A picture projector looks out of the front of a toy robot's right forearm. Design the ring that finishes its mouth and holds its lens.

All positions are forward from the elbow along the light's axis. The forearm's end wall lies from 38.7 to 40 mm and has a 25.2 mm hole. Behind the wall there is room about 28 mm across. The forearm is in two halves that close round the ring. A tube of 10.1 mm diameter comes from behind and ends at 43.9 mm; the ring is fixed to it. The lens sits on the tube's end: a rim of 10 mm diameter and 1.3 mm thick, then a dome 6.8 mm across that rises to 46.4 mm. Keep fingers and table tops off the dome. The ring must not come out if a child pulls at it with 10 N. Yearly need: 100,000.

The ring has to hold on to the arm from inside. A flange of 27.2 mm diameter, from 37 to 38.2 mm, lies behind the end wall and can't pass the 25.2 mm hole. The 25 mm body in front of it fills that hole with 0.1 mm all round.

From there the front steps inward to a nose. Its 10.2 mm bore takes the tube's end, where it is cemented. A step at 45.2 mm presses on the lens's rim, so the lens is trapped against the tube without glue near the clear part. The opening is 7.2 mm, just larger than the dome, and a collar carries the nose on from 46.5 to 49.5 mm, 3.1 mm ahead of it. A flat surface therefore touches the ring first. The collar is there for fingers: a round fingertip 8.6 mm across sinks 4.3 - √(4.3² - 3.6²) = 1.9 mm into the opening, and would reach the dome if the nose ended at 46.5 mm, only 0.1 mm ahead. The collar's 3 mm leave over 1 mm for soft flesh. So near the lens, it dims the picture's edge slightly but cuts none of it off. Its outside diameter is 10 mm, so its wall is 1.4 mm; at the nose's full width it would be 2.8 mm thick and show sink marks.

Twenty ribs, 1 mm wide, decorate the cone between nose and rim. They face forward, so they leave the mould with the straight pull.

It is dark ABS from a two-plate mould. The inside is hollowed to keep the walls thin, and the gate is on the hidden flange.

The part in CadQuery (millimetres):

```python
"""Bezel. The projector's pieces lie along z, measured forward from the elbow."""

import cadquery as cq

BEZEL = (
    (13.6, 37), (13.6, 38.2), (12.5, 38.2), (12.4, 41), (11.2, 42.3), (10.2, 42.3), (9.9, 41.6), (7, 44.2), (6.6, 44.2),
    (6.4, 46.5), (5, 46.5), (4.95, 49.5), (3.6, 49.5), (3.65, 45.2),  # the collar keeps fingers off the dome
    (5.1, 45.2), (5.15, 42.8), (9.2, 40), (11, 40), (11.1, 37),
)  # fmt: skip
BEZEL_RIBS = 20

(outer, low), (inner, high) = BEZEL[6], BEZEL[7]
bezel = cq.Workplane("XZ").polyline(BEZEL).close().revolve(360, (0, 0), (0, 1))
blade = (
    cq.Workplane("XZ")
    .polyline([
        (inner - 0.6, high - 0.4),
        (outer + 0.4, low - 0.8),
        (outer + 0.4, low + 0.6),
        (inner + 0.5, high + 0.7),
        (inner - 0.6, high + 0.7),
    ])
    .close()
    .extrude(0.5, both=True)
)
for i in range(BEZEL_RIBS):
    bezel = bezel.union(blade.rotate((0, 0, 0), (0, 0, 1), i * 360 / BEZEL_RIBS))

result = bezel
```
